This pin joins a hydraulic ram to a grab's wide jaw. Distances are from the jaw's middle, the same on both sides.

The ram's eye is in the middle, 70 mm wide, with a hardened steel bush of 50 mm bore that swings about 6° against the jaw as it shuts. The jaw holds the pin in 50 mm bores reamed in one line: from 36 to 74 mm, from 95 to 133 mm, and from 190 to 245 mm, where the jaw ends in collars.

A cross hole in one collar, centred 233 mm from the middle, takes an M10 bolt, which is to keep the pin from turning and sliding. The ram loads the eye with up to 191 kN. The pin is driven out for repairs in the field. Grease, grit and water are normal. 120 a year.

Bending in the middle governs. Reckoned to the centre of the inner bores, 191 kN / 2 × 37.5 mm = 3.6 kN m, and a 49.8 mm pin sees 295 MPa. That is close to the yield of plain C45, but the stress peaks at the surface, where induction hardening makes the steel much stronger. The same hard skin runs against the bush.

One pin goes through all six bores. The outer plates take load only as far as the inner ones give, and that share bends the pin more: its lever to the next bores is 96.5 mm, so a tenth of the load there would raise the 295 MPa to about 340 MPa, which the hard skin still bears. It is 498 mm long and stands 4 mm out of each collar. With 0.2 mm of play and 2 mm chamfers it can be driven in and out.

The 11 mm cross hole lies 16 mm from one end, far from the bending. The bar is faced and centred, cross-drilled, hardened, then ground between its centres and blackened. The centre holes are made for that: 4 mm holes with a 60° cone and an 8.5 mm mouth, 7.4 mm deep at full width and 8.1 mm to the drill's point. A grinder's 60° centre reaches in 7.4 mm, so it seats on the cone with 0.8 mm free at its tip. In a plain 90° countersink, 8 mm wide and 5.2 mm deep, it would touch bottom 0.2 mm before it seated. Between the centre hole and the cross hole 2.4 mm of steel is left.

CAD program (CadQuery, mm):

```python
"""Wide ram pin, along z from its end with the cross hole; the jaw's middle is at z = 249."""

import math
import cadquery as cq

M10_CLEAR = 11
DRILL_POINT = 140
BOSS_WELD = 6
PIN_BORE, PIN_PLAY, PIN_CHAMFER, PIN_PROUD = 50, 0.2, 2, 4
COLLAR_H = 30
KEEPER_SEAT_D = 22
KEEPER_Z = BOSS_WELD + 1 + KEEPER_SEAT_D / 2
SIDE_T = 30
SIDE_Y = 185

KEEPER_END = COLLAR_H - KEEPER_Z + PIN_PROUD
PIN_D = PIN_BORE - PIN_PLAY
PIN_L = 2 * (SIDE_Y + SIDE_T + COLLAR_H + PIN_PROUD)


def centre_hole(d=4, depth=7.4, sink=8.5, cone=60):
    """They seat a grinder's 60-degree centres, clear of their tips."""
    sink_depth = (sink - d) / 2 / math.tan(math.radians(cone / 2))
    point = d / 2 / math.tan(math.radians(DRILL_POINT / 2))
    return (
        cq.Workplane("XZ")
        .polyline([(0, 0), (sink / 2, 0), (d / 2, sink_depth), (d / 2, depth), (0, depth + point)])
        .close()
        .revolve(360, (0, 0), (0, 1))
    )


def pin_hole(d, keeper):
    return cq.Workplane("YZ", origin=(0, 0, keeper)).circle(M10_CLEAR / 2).extrude(d, both=True)


def pin_blank(d, length):
    return cq.Workplane("XY").circle(d / 2).extrude(length).faces("<Z or >Z").edges().chamfer(PIN_CHAMFER)


def pin(d, length, keeper):
    centre = centre_hole()
    return (
        pin_blank(d, length)
        .cut(pin_hole(d, keeper))
        .cut(centre)
        .cut(centre.mirror("XY", (0, 0, length / 2)))
    )


result = pin(PIN_D, PIN_L, KEEPER_END)
```
